A 10 kg lamp tower stands on four posts inside a robot's base. This part joins tower and posts.

Origin on the tower's axis, x to the right, y forward, in mm:

- Posts: 20 square, tops tapped M6, at (±84, −122) and (±60, 143). The tower must shift 2 in every direction before tightening, to centre it in the cover.
- Tower: six M5 screws from below, through 12 diameter spacers standing on this part, on an 88 radius, the first on the x axis.
- Leads pass up at the axis, at (±48, 0), and at six places on a 76 radius midway between the M5 screws. Each way takes a grommet for a 20 hole.
- Two M4 earth studs at (±88, 88).
- Load: a push at the tower's top, up to the robot's tipping, gives 91 N m lengthwise.
- At most 6 thick. Dry interior.
- 200 a year.

Posts and tower screws lie on different patterns, and a flat plate is the simplest bridge between them. I take 4 mm S235, laser cut, 196 × 289 mm, which covers all four post tops. It is zinc plated, not painted, so that the earth studs make contact.

The lengthwise push decides the thickness. Over 265 mm between front and rear posts, 91 N m puts about 172 N on each post. From the front posts to the nearest tower screws is 67 mm, so the plate sees 2 × 172 × 67 = 23 N m. The width left between the holes there is about 165 mm, with a section modulus of 440 mm³. That gives 52 MPa, well under the steel's 235.

The post holes are 10 mm for M6 screws, which gives the 2 mm shift each way. Heavy washers must bridge them. The nine lead ways are plain 20 mm holes, and the tower holes are 5.5 mm.

CAD program (FreeCAD, mm):

```python
"""Tower seat."""

import math

import FreeCAD as App
import Part
from FreeCAD import Vector

PLATE = 4
TOWER_Y, COLUMN_D, LAMPS = -28, 192, 6
LAMP_R = 76
PORT_R = 88
RISER_R = 48
SEAT_HOLE = 10
POST = 20
POST_XS, POST_YS = (84, 60), (-150, 115)  # from the robot's middle, as are TOWER_Y and SEAT_EARTHS; the part itself is drawn about the tower's axis
SEAT_EARTHS = ((88, 60), (-88, 60))
WAY_D = 20
CLEAR = {3: 3.4, 4: 4.5, 5: 5.5, 6: 6.6}  # ISO 273 clearance holes
SIGNS = (-1, 1)


def ring(radius, count=LAMPS, start=0):
    return [(radius * math.cos(math.radians(start + 360 * k / count)), radius * math.sin(math.radians(start + 360 * k / count))) for k in range(count)]


POSTS = [(s * x, y) for x, y in zip(POST_XS, POST_YS) for s in SIGNS]
LAMP_START = 180 / LAMPS
RISERS = [(s * RISER_R, 0) for s in SIGNS]
PLATE_WAYS = [*RISERS, (0, 0)]
SEAT_WAYS = PLATE_WAYS + ring(LAMP_R, start=LAMP_START)


def holes(points, radius):
    return [Part.makeCylinder(radius, PLATE + 2, Vector(x, y, -1)) for x, y in points]


def make_tower_seat():
    width = COLUMN_D + 4
    depth = POST_YS[1] - POST_YS[0] + POST + 4
    middle_y = sum(POST_YS) / 2 - TOWER_Y
    seat = Part.makeBox(width, depth, PLATE, Vector(-width / 2, middle_y - depth / 2, 0))
    corners = [e for e in seat.Edges if abs(e.CenterOfMass.z - PLATE / 2) < 1e-6]
    seat = seat.makeFillet(10, corners)

    cutters = holes(ring(PORT_R), CLEAR[5] / 2)
    cutters += holes(SEAT_WAYS, WAY_D / 2)
    cutters += holes([(x, y - TOWER_Y) for x, y in POSTS], SEAT_HOLE / 2)
    cutters += holes([(x, y - TOWER_Y) for x, y in SEAT_EARTHS], 4 / 2)
    return seat.cut(cutters)


result = make_tower_seat()
Part.show(result)
```
